A sheet panel closes one side of our vehicle's frame, below the top plate. Two posts hold it, and I want one design for both places: 600 a year.

The panel's inner face is flush with the top plate's edge. Take that face and the plate's underside as datums. Two M4 screws come through the panel, 9 and 83 mm down, and project 7 mm from its inner face. One M5 screw comes down through the plate, 16 mm in from the face and in line with the other two. It projects 13 mm.

To each side of the screws' line, 12 mm are free, except that at the rear post two screw heads, 24 and 85 mm down, stand 2.2 mm into this room from one side. The panel's lower edge is 102 mm down, and the post must not show beneath it.

Panel and sensors weigh under half a kilogram, so stiffness against a leaning hand matters more than load.

Three screws from two directions have to meet in one small piece, so the post is a plain block with three blind threads. It is milled from aluminium 6061-T6 plate, tapped in a jig and anodised black.

It measures 16 × 24 mm and is 92 mm long. This leaves 9 mm beyond the lower panel screw, as above the upper one, and the post ends 10 mm above the panel's edge. At 16 mm wide it keeps 4 mm free on either side, and 1.8 mm at the two screw heads beside the rear post.

The depth of 24 mm comes from the threads. The upper M4 hole ends 10.1 mm in, and the M5 thread begins 13.5 mm in, so 3.4 mm of metal part them. Behind the M5 screw's axis another 8 mm remain. The flat top, drawn against the plate by this screw, holds the post upright when someone leans on the panel.

The threads are 8 and 14 mm deep, 1 mm more than the screws need.

CAD program (OpenSCAD, mm):

```openscad
// Panel post.

$fn = 96;

PITCH = [[3, 0.5], [4, 0.7], [5, 0.8], [6, 1]];
BODY_HALF = 202;
TOP_Z = 668;
POST_W = 16;
POST_D = 24;
POST_H = 92;
POST_SCREW_ZS = [585, 659];
POST_Y = -BODY_HALF + 16;
eps = 0.01;

// A hole down from the origin, open at the top.
module drill(diameter, depth) {
    translate([0, 0, -depth])
        cylinder(d = diameter, h = depth + eps);
}

// Blind threads; the core hole runs three pitches deeper.
module tap(size, depth) {
    pitch = lookup(size, PITCH);
    drill(size, depth);
    drill(size - pitch, depth + 3 * pitch);
}

difference() {
    translate([-POST_W / 2, 0, -POST_H])
        cube([POST_W, POST_D, POST_H]);

    translate([0, POST_Y + BODY_HALF, 0])
        tap(5, 14);

    for (z = POST_SCREW_ZS)
        translate([0, 0, z - TOP_Z])
            rotate([90, 0, 0])
                tap(4, 8);
}
```
